This handle lifts a kettle with up to 105 N at mid-grip, gives four fingers a space 75 by 20 mm beside steam and gas heat, and houses the spout cap's opener. From the body's axis (x forward) and the hob, it stands on a dome 128 mm high over M5 anchors at x 13, height 127, leaning 4° forward, and x −66, height 115, leaning 27° back, held by M5 × 20 screws with 9 mm heads, each on a disc spring and a washer 10 mm wide, and clearing a 46 mm spout bead at x 70, height 108. The cap's 10 mm arm swings up 53° on a 3 mm cross screw with M3 nut at x 49.8, height 148.7; 12.4 mm behind it, leaning 3.5° back, a 15 by 6 mm rod slides 8 mm on 2.8 mm trunnions, 19 mm overall, and latches, with these 6.7 mm further down the post than the cross screw, by a 2.5 mm step 54 mm above them, while a 14 by 15 mm spring seat enters from below. Build: 60,000 yearly.

Heat points to phenolic, compression-moulded and parted on the middle plane. It is brittle, so nothing snaps or threads into it.

The loop is 27 mm wide. Between post and heel the pull bends the grip by about 2,760 N mm; counted as 27 by 8.5 mm, since it thins towards its sides, it sees 8.5 MPa. A lower bar shields the fingers from the dome.

The front post is hollow from below for rod, trunnions and spring seat. The trunnion grooves end blind, and the roof's underside is hooked so that the rod's step cannot slip off. A 10.5 mm window lets the cap's arm through; its top edge, 21.3 mm above the cross screw, stops the swing.

The rear screw lies in a 13 mm notch open to the back, which a side core can form. The front seat is under the grip where no core can leave, so it is back-faced to 10.3 mm through its own hole. Both screw holes are wide, 6.8 and 6 mm, but at the front the 10 mm disc spring in its 10.3 mm recess leaves the screw only 0.25 mm each way. So the front screw places the handle, and the rear hole's 0.5 mm each way lets it settle on the dome.

The part in FreeCAD (millimetres):

```python
"""Handle."""

import FreeCAD as App
import Part
from FreeCAD import Vector
from math import acos, cos, degrees, radians, sin, tan


def frame(x, z, tilt=0):
    """A place on the middle plane, tilted about Y."""
    return App.Placement(Vector(x, 0, z), App.Rotation(Vector(0, 1, 0), tilt))


SHELL_R, WALL_TOP = 102, 52.6  # the kettle's wall, upright up to this height
DOME_ARCS = [(150, 11), (31, 46), (99, 77)]  # radius, and the wall's lean where that arc ends
SEAM_TOP = 14.5
SEAT_TILT, MOUTH_TILT, SEAT_BLEND = 29, 12.5, 20
SEAT = frame(70, 108, SEAT_TILT)
MOUTH = frame(86.5, 138.5, MOUTH_TILT)
ROOT_R = 19.6
BEAD_R = 23
BEAD_H = 2.4
MOUTH_R = 17.8
HUB = Vector(-38, 0, 2)
OPEN = 40  # swing from shut when latched
HUB_R = 5.2
TAIL_L = 9
TAIL_RISE = 10
LOBE_R = 3
HALF_W, EDGE_R = 13.5, 1.5
CROWN = [(0, 1), (0.5, 0.83), (0.85, 0.42), (1, 0)]  # share of the half width, share of the crown
BACK = [(-84.5, 108, -2, 1), (-79.5, 116, -2.5, 1), (-75, 127, -3, 0.5), (-72, 140, -3, 0.5), (-67.5, 152.5, -3, 1), (-60, 163.5, -2.5, 2.5),
        (-47.5, 173.5, -2, 3), (-32, 180.5, -1, 3), (-15, 185.5, -0.5, 3), (3, 189.5, -0.5, 3.5), (24, 193, 0, 4), (42, 194.5, 0, 4.5)]
FRONT = [(47.5, 191, 6.5, 2.5), (61.8, 143, 4.5, 0.5)]
TOE = [(64.5, 140, 3, 0.5), (76, 134.5, 1, 1)]
FOOT = [(76, 95, 1, 0), (-84.5, 95, -2, 0), (-85, 103, -2, 0)]  # reaches into the dome, and is cut to it
GRIP = [(-63, 143, 4, 1), (-60, 153.5, 3.5, -0.5), (-49, 165, 2, -2), (-32.5, 174, 1, -2), (-11, 181, 0.5, -2), (10, 184.5, 0, -2), (21, 185.5, 0, -2)]
POST_BACK = [(31.5, 176.5, -2.5, 0), (34, 149, -2.5, 1.5)]
BAR = [(26, 139, -0.5, 4), (-50, 132, 0.5, 4)]
WINDOW_W, SILL, LINTEL = 10.5, -8, 21.3  # from the pivot, along the post; the lintel stops the cap's arm
POST_LEAN, PLAY, CORE_DRAFT, CORE_FOOT = 3.5, 0.3, 0.5, -55  # channel inside the post
HOLLOW_X, HOLLOW_L, HOLLOW_W, HOLLOW_TOP = -72, 48, 17, -13.5  # under the lower bar
SLOT_CORNER = 1  # the button's slot is nearly square at its rear
NOTCH_W = 13  # for the rear screw
ROD_W = 15
ROD_T = 6
ROD_R = 2.6
ROD_BACK = 12.4
STEP = 2.5
STEP_Z = 54
HOOK = 12  # degrees by which step and roof are undercut
ROCK = 2.6
TRUNNION_D = 2.8
TRUNNION_L = 2
JAW = 3
SLACK = 11  # until the cap is in, the button rises so much further
PLUG_X, PLUG_L, PLUG_W, PLUG_TOP = -11.5, 14, 15, -17.5  # the spring's seat, shut in between post and dome
PIVOT_HEAD_D = 6
PIVOT_RIM = 0.25
PIVOT_SUNK = 0.2
PIVOT_RECESS = 6.8
PIVOT_HOLE = 3.2
NUT_AF = 5.5
NUT_H = 4
TIP_OUT = 1
HEAD_H = 1.5
HEAD_UP = 13.5
RECESS_D = 10.3
WASHER_T = 1
DISC_H = 0.56
CLEAR_D = [6.8, 6]  # the handle finds its own place on the dome; the front hole passes a back-facing cutter
ANCHOR_X = [13, -66]
LAND_DEPTH = 0.3  # flat pressed into the dome for each anchor to seal on
CURL_D = 10
CURL_H = 0.7


def spoke(length, angle):
    return Vector(length * cos(radians(angle)), 0, length * sin(radians(angle)))


def dome_arcs():
    """Centre, radius, first and last lean of each arc, from the wall up to the crown."""
    arcs, spot, lean = [], Vector(SHELL_R, 0, WALL_TOP), 0
    for radius, end in [*DOME_ARCS, (None, 90)]:
        radius = radius or spot.x / cos(radians(lean))
        centre = spot - spoke(radius, lean)
        arcs.append((centre, radius, lean, end))
        spot, lean = centre + spoke(radius, end), end
    return arcs


def on_dome(x):
    """The place on the dome's middle line, with z square to the sheet."""
    for centre, radius, first, last in dome_arcs():
        if abs(x) >= (centre + spoke(radius, last)).x:
            lean = degrees(acos((abs(x) - centre.x) / radius))
            return frame(x, (centre + spoke(radius, lean)).z, (90 - lean) * x / abs(x))


def lobe_at(swing):
    """The tail's lobe across and along the post, from the pivot, with the cap so far open."""
    return spoke(TAIL_L, 180 - TAIL_RISE - MOUTH_TILT - POST_LEAN + swing)


LATCHED = lobe_at(OPEN)
PIVOT = MOUTH.multVec(HUB)
POST = frame(PIVOT.x, PIVOT.z, -POST_LEAN)
FORK_RISE = JAW / 2 + LOBE_R + PLAY / 2  # from the trunnions, which stand on the lower jaw, to the middle of the fork
TRUNNION_Z = LATCHED.z - FORK_RISE / cos(radians(ROCK)) + (LATCHED.x + ROD_BACK) * tan(radians(ROCK))
RISE = lobe_at(0).z - FORK_RISE - TRUNNION_Z
BUTTON = POST * frame(-ROD_BACK, TRUNNION_Z, ROCK)
LATCH = frame(ROD_T / 2, STEP_Z, -HOOK)  # the face of the step, from its root
PIVOT_L = 2 * HALF_W - PIVOT_SUNK
PIVOT_HEAD = App.Placement(PIVOT, App.Rotation(Vector(1, 0, 0), 90)) * frame(0, HALF_W - PIVOT_SUNK)
NUT = (PIVOT_HEAD * App.Placement(Vector(0, 0, TIP_OUT + NUT_H - PIVOT_L), App.Rotation(Vector(1, 0, 0), 180))
       * App.Placement(Vector(0, 0, 0), App.Rotation(Vector(0, 0, 1), 30 - POST_LEAN)))
ANCHORS = [on_dome(x) * frame(0, -LAND_DEPTH) for x in ANCHOR_X]
WASHERS = [place * frame(0, HEAD_UP - HEAD_H - DISC_H - WASHER_T) for place in ANCHORS]


def put(shape, place):
    shape.Placement = place * shape.Placement
    return shape


def above(place):
    """All that lies above the plane of a place."""
    return put(Part.makeBox(800, 800, 400, Vector(-400, -400, 0)), place)


def dome():
    """The solid within the shell's outside."""
    edges = []
    for centre, radius, first, last in dome_arcs():
        points = [centre + spoke(radius, lean) for lean in (first, (first + last) / 2, last)]
        edges.append(Part.Arc(*points).toShape())
    base = Part.makePolygon([points[-1], Vector(0, 0, SEAM_TOP), Vector(SHELL_R, 0, SEAM_TOP), Vector(SHELL_R, 0, WALL_TOP)])
    profile = Part.Wire(edges + base.Edges)
    body = Part.Face(profile).revolve(Vector(0, 0, 0), Vector(0, 0, 1), 360)
    body = body.cut(above(SEAT))
    up = SEAT.Rotation.multVec(Vector(0, 0, 1))
    seat = [face for face in body.Faces
            if isinstance(face.Surface, Part.Plane) and abs(face.normalAt(0, 0).dot(up)) > 0.9999]
    body = body.makeFillet(SEAT_BLEND, seat[0].Edges)
    for place in ANCHORS:
        body = body.cut(above(place))
    return body


def crowned(rows, across, share):
    return [Vector(x + share * dx, -across * HALF_W, z + share * dz) for x, z, dx, dz in rows]


def spline(points):
    curve = Part.BSplineCurve()
    curve.interpolate(points)
    return curve.toShape()


def blend(first, second):
    start, end = first.LastParameter, second.FirstParameter
    curve = Part.BSplineCurve()
    curve.interpolate(
        Points=[first.valueAt(start), second.valueAt(end)],
        InitialTangent=first.tangentAt(start),
        FinalTangent=second.tangentAt(end),
    )
    return curve.toShape()


def outer_line(across, share):
    back = spline(crowned(BACK, across, share))
    front = Part.makeLine(*crowned(FRONT, across, share))
    toe = Part.makeLine(*crowned(TOE, across, share))
    corners = [crowned(TOE, across, share)[-1], *crowned(FOOT, across, share)]
    foot = [Part.makeLine(start, end) for start, end in zip(corners, corners[1:])]
    return Part.Wire([back, blend(back, front), front, blend(front, toe), toe, *foot, blend(foot[-1], back)])


def opening_line(across, share):
    grip = spline(crowned(GRIP, across, share))
    post = Part.makeLine(*crowned(POST_BACK, across, share))
    bar = Part.makeLine(*crowned(BAR, across, share))
    return Part.Wire([grip, blend(grip, post), post, blend(post, bar), bar, blend(bar, grip)])


def handle_side():
    """The near half of the loop, lofted from the middle plane out to its flat side."""
    outer, opening = [
        Part.makeLoft([line(across, share) for across, share in CROWN], True, False, False, 8)
        for line in (outer_line, opening_line)
    ]
    side = outer.cut(opening)
    flat = min(side.Faces, key=lambda face: face.CenterOfMass.y)
    edges = [edge for edge in flat.Edges
             if edge.CenterOfMass.z > FOOT[-1][1] and edge.CenterOfMass.x < FOOT[0][0] - 1]
    return side.makeFillet(EDGE_R, edges)


def kettle_room():
    """What the handle stands on or clears: the dome, the spout with its bead, and the anchors' curls."""
    root = SEAT * frame(0, -1)
    spout_l = (MOUTH.Base - SEAT.Base).Length
    room = dome()
    room = room.fuse(put(Part.makeCone(BEAD_R + 1.3, BEAD_R + 0.2, BEAD_H + 1.6), root))
    room = room.fuse(put(Part.makeCone(ROOT_R + 1.3, MOUTH_R + 0.6, spout_l), root))
    curl_h = 2 * CURL_H + 1
    for place in ANCHORS:
        curl = Part.makeCone(CURL_D / 2 + 2.5, CURL_D / 2 + 0.3, curl_h)
        room = room.fuse(put(curl, place * frame(0, -curl_h / 2)))
    return room


def drafted(place, length, width, rear, front, depth):
    """A block with rounded corners that widens by the draft along its depth."""
    def plan(grow, z):
        x, y = length / 2 + grow, width / 2 + grow
        arcs = []
        for side_x, side_y, r, start in [(1, 1, front + grow, 0), (-1, 1, rear + grow, 90),
                                         (-1, -1, rear + grow, 180), (1, -1, front + grow, 270)]:
            centre = Vector(side_x * (x - r), side_y * (y - r), z)
            arcs.append(Part.makeCircle(r, centre, Vector(0, 0, 1), start, start + 90))
        edges = []
        for arc, following in zip(arcs, arcs[1:] + arcs[:1]):
            edges += [arc, Part.makeLine(arc.valueAt(arc.LastParameter), following.valueAt(following.FirstParameter))]
        return Part.Wire(edges)

    end = plan(abs(depth) * tan(radians(CORE_DRAFT)), depth)
    return put(Part.makeLoft([plan(0, 0), end], True, True), place)


def core_pin(start, length, width, top, corner):
    place = POST * frame(start + length / 2, top)
    return drafted(place, length, width, min(corner, SLOT_CORNER), corner, CORE_FOOT - top)


def post_core():
    """All that is hollow from below."""
    rear = -ROD_BACK - (ROD_T + PLAY) / 2
    slot = ROD_T + STEP + PLAY
    channel = slot + STEP_Z * sin(radians(ROCK)) + PLAY
    roof = TRUNNION_Z + STEP_Z
    rooms = [  # rear face, length, width, top, front corners
        (rear - PLAY / 2, channel, ROD_W + 2 * PLAY, roof + 2, ROD_R),  # channel for the rod
        (-ROD_BACK - (TRUNNION_D + PLAY) / 2, TRUNNION_D + PLAY, ROD_W + 2 * (TRUNNION_L + PLAY), TRUNNION_Z + RISE + SLACK + TRUNNION_D / 2, 0.5),  # guide grooves
        (PLUG_X - (PLUG_L + PLAY) / 2, PLUG_L + PLAY, PLUG_W + PLAY, PLUG_TOP, 1),  # for the spring's seat
        (HOLLOW_X - HOLLOW_L / 2, HOLLOW_L, HOLLOW_W, HOLLOW_TOP, 3)]
    core = core_pin(*rooms[0])
    for room in rooms[1:]:
        core = core.fuse(core_pin(*room))
    core = core.cut(above(BUTTON * LATCH))  # the roof, which the latched step hooks under
    return core.fuse(core_pin(rear, slot, ROD_W + PLAY, roof + 8, ROD_R))  # slot through the roof


def window_core():
    # x runs along Y, y along Z and z along X
    plane = App.Placement(Vector(-HUB_R, 0, (LINTEL + SILL) / 2), App.Rotation(Vector(1, 1, 1), 120))
    return drafted(POST * plane, WINDOW_W, LINTEL - SILL, 0.3, 0.3, 70)


def notch_core():
    """The notch in the heel, open to the rear, that the second screw lies in."""
    half = NOTCH_W / 2
    end = Part.Arc(Vector(0, -half, 0), Vector(half, 0, 0), Vector(0, half, 0)).toShape()
    way_out = Part.makePolygon([Vector(0, half, 0), Vector(-60, half + 1, 0), Vector(-60, -half - 1, 0), Vector(0, -half, 0)])
    notch = Part.Face(Part.Wire([end, *way_out.Edges])).extrude(Vector(0, 0, 30))
    return put(notch, WASHERS[1])


def hexagon(d, z):
    """Hexagon with the given diameter over its corners."""
    points = [Vector(d / 2 * cos(radians(60 * i)), d / 2 * sin(radians(60 * i)), z) for i in range(6)]
    return Part.Wire(Part.makePolygon(points + points[:1]).Edges)


def pivot_bore():
    recess = PIVOT_HEAD * frame(0, (PIVOT_RECESS - PIVOT_HEAD_D) / 2 - PIVOT_RIM)
    recess_r = PIVOT_RECESS / 2
    nut_d = (NUT_AF + 0.2) / cos(radians(30))
    nut_end_d = (NUT_AF + 0.2 + 4 * NUT_H * tan(radians(CORE_DRAFT))) / cos(radians(30))
    nut = put(Part.makeLoft([hexagon(nut_d, 0), hexagon(nut_end_d, 2 * NUT_H)], True, True), NUT)
    bore = put(Part.makeCylinder(PIVOT_HOLE / 2, PIVOT_L, Vector(0, 0, -PIVOT_L)), PIVOT_HEAD)
    bore = bore.fuse(put(Part.makeCone(0, recess_r, recess_r), recess * frame(0, -recess_r)))
    bore = bore.fuse(put(Part.makeCylinder(recess_r, 3), recess))
    return bore.fuse(nut)


side = handle_side()
handle = side.fuse(side.mirror(Vector(0, 0, 0), Vector(0, 1, 0)))
for room in (kettle_room(), post_core(), window_core(), notch_core(), pivot_bore()):
    handle = handle.cut(room)
for place, d in zip(WASHERS, CLEAR_D):
    handle = handle.cut(put(Part.makeCylinder(d / 2, HEAD_UP, Vector(0, 0, -HEAD_UP)), place))
handle = handle.cut(put(Part.makeCylinder(RECESS_D / 2, HEAD_UP), WASHERS[0]))

result = handle
Part.show(result)
```
